Inside a hollow robot joint, the output's angle has to reach a sensor at the far end, past a rotor at up to 1,530 rpm. This piece carries it there and keeps the cables off the rotor. Distances run back from the output face.

- Output flange: 11.5 mm bore to 5.3 mm, with a 14.2 mm counterbore 1.2 mm deep.
- Lip seal for an 11 mm shaft, from 5.7 to 9.7 mm.
- Rotor bore of 12 mm around it.
- Plastic bush in the rotor, about 11.08 mm bore when fitted, from 53.5 to 57.5 mm.
- Sensor board, which stands still: 12 mm bore, from 59.0 to 60.6 mm.
- Magnet ring, 10.5 mm bore: its hub must start at 61.0 mm and ends at 63.1 mm.
- Cables and their thin liner need a clear 9 mm.
- It carries no joint torque, only seal and bush friction. Grease at the front, dry behind.
- Yearly need: 240.

Between 9 mm for the cables and 11 mm for the seal there is room for a 1 mm wall, so the piece is a thin tube, 63.1 mm long. I turn it from drawn 303 stainless, which cuts cleanly and does not rust under the seal lip.

A 14 mm head, 1.2 mm thick, beds in the flange's counterbore and sets the tube square. Behind it the seat is 11.53 mm, a press of 0.03 mm, and it tapers to 11 mm over its last 0.6 mm so that it starts easily.

The 11 mm outside then runs on unbroken through seal and bush, with 0.5 mm all round to the rotor. The bush steadies the free end next to the magnet ring.

At 61.0 mm the tube steps down to 10.46 mm. That shoulder sets the ring's distance to its sensor without a gauge, and the 0.04 mm of play takes the glue.

The shoulder stands 0.27 mm above the tail, and a sharp corner there can cut the seal's lip when the tube is pushed in from the front. So the corner has a polished radius of 0.1 mm, which still leaves the ring's hub a face 0.15 mm wide. For the push, a tapered cap of 11 mm outside goes over the tail, and comes off behind the bush.

The model, in build123d:

```python
"""Output tube 70. Takes the output angle back through the board, and shields the harness from the rotor. Its head squares it in the flange, and a shoulder sets the ring's gap."""

import math
from types import SimpleNamespace
from build123d import *

PRESS = 0.03
GLUE = 0.04
CABLE_BORE = 9
TUBE_D = 11
TUBE_HEAD = (14, 1.2)
TUBE_SEAT = 11.5
TUBE_TAIL = 10.5
SHOULDER_ROUND = 0.1  # polished, to spare the seal's lip when the tube is pushed in
CABLE_FLAT = 3.5
PLATE_SPIGOT = 1.2
BOARD_T = 1.6
BOARD_RISE = 8.5
LEAD_RISE = 5.1
ENCODER_T = 1.2
ENCODER_GAP = 1.3
OUTPUT_RING_Z = -BOARD_RISE - BOARD_T - ENCODER_GAP
TUBE_END, RING_HUB = ENCODER_T - OUTPUT_RING_Z, 0.9  # the tube ends TUBE_END behind plate_z


def module(dish=0, groove=0, **sizes):
    """A long motor reaches back round the rear bearing: the end plate's rim then lies dish behind plate_z, and a groove in its face takes the windings."""
    m = SimpleNamespace(dish=dish, groove=groove, **sizes)
    m.spline_z = -m.flange_t
    m.ring_z = m.spline_z - m.spline_t
    m.mount_z = m.ring_z - 0.5
    m.hat_z = m.mount_z - m.ring_w
    m.housing_z = m.hat_z - m.hat_t
    m.flat_z, m.flat_x = m.housing_z - 8, m.d / 2 - CABLE_FLAT
    m.motor_z = m.housing_z - m.wall
    m.rim_z = m.motor_z - m.stack - 2 + groove
    m.plate_z, m.groove_z = m.rim_z + dish, m.rim_z + PLATE_SPIGOT - groove
    m.board_z = m.plate_z - BOARD_RISE
    m.lead_z = m.board_z - BOARD_T - LEAD_RISE
    m.start, m.tie_start = 180 / m.count, 90 if m.count == 8 else 0
    m.mount_start = m.start if m.count == 8 else 0
    return m


M70 = module(d=70, size=17, motor=60, rotor=39.4, rotor_seat=26, stack=21, dish=1.3, groove=2.2, cup=43, race=56, flange=55, mount_circle=63.5, out_circle=49, screw=3, count=8, flange_t=4.5, spline_t=7.5,
             ring_w=10, hat_t=2.5, wall=6, lip=3, mount_length=20, out_length=22, tie_length=16, radial=16, rated=25, peak=42, amps=12)


def outline(corners, plane=Plane.XY):
    """A sketch through corners (u, v) or (u, v, radius)."""
    spots, edges, ends = [Vector(*c[:2]) for c in corners], [], []
    for k, (corner, p) in enumerate(zip(corners, spots)):
        if len(corner) < 3 or not corner[2]:
            ends.append((p, p))
            continue
        a, b = (spots[k - 1] - p).normalized(), (spots[(k + 1) % len(spots)] - p).normalized()
        half, r = math.acos(a.dot(b)) / 2, corner[2]
        ends.append((p + a * (r / math.tan(half)), p + b * (r / math.tan(half))))
        edges.append(Edge.make_three_point_arc(ends[-1][0], p + (a + b).normalized() * (r / math.sin(half) - r), ends[-1][1]))
    edges += [Edge.make_line(a[1], b[0]) for a, b in zip(ends, ends[1:] + ends[:1]) if (a[1] - b[0]).length > 1e-6]
    return facing(Wire.combine(edges)[0], plane)


def facing(wire, plane):
    face = Face(wire)
    return plane * (face if face.normal_at().Z > 0 else -face)


def half_section(corners):
    """Half a turned section, to revolve about Z: corners (radius, z) or (radius, z, chamfer)."""
    spots, out = [Vector(*c[:2]) for c in corners], []
    for k, (corner, p) in enumerate(zip(corners, spots)):
        out += [p + (q - p).normalized() * corner[2] for q in (spots[k - 1], spots[(k + 1) % len(spots)])] if len(corner) > 2 else [p]
    return outline([(p.X, p.Y) for p in out], Plane.XZ)


m = M70

(head, deep), seat, front, r = TUBE_HEAD, (TUBE_SEAT + PRESS) / 2, m.spline_z - 0.8, TUBE_D / 2
tail, shoulder, back = (TUBE_TAIL - GLUE) / 2, m.plate_z + OUTPUT_RING_Z + RING_HUB, m.plate_z - TUBE_END
with BuildPart() as sleeve:
    revolve(half_section([(CABLE_BORE / 2, 0), (head / 2, 0), (head / 2, -deep), (seat, -deep), (seat, front + 0.6), (r, front), (r, shoulder), (tail, shoulder), (tail, back, 0.3), (CABLE_BORE / 2, back)]), Axis.Z)
    fillet([e for e in sleeve.edges().filter_by(GeomType.CIRCLE) if abs(e.radius - r) < 0.01 and abs(e.center().Z - shoulder) < 0.01], SHOULDER_ROUND)

result = sleeve.part
```
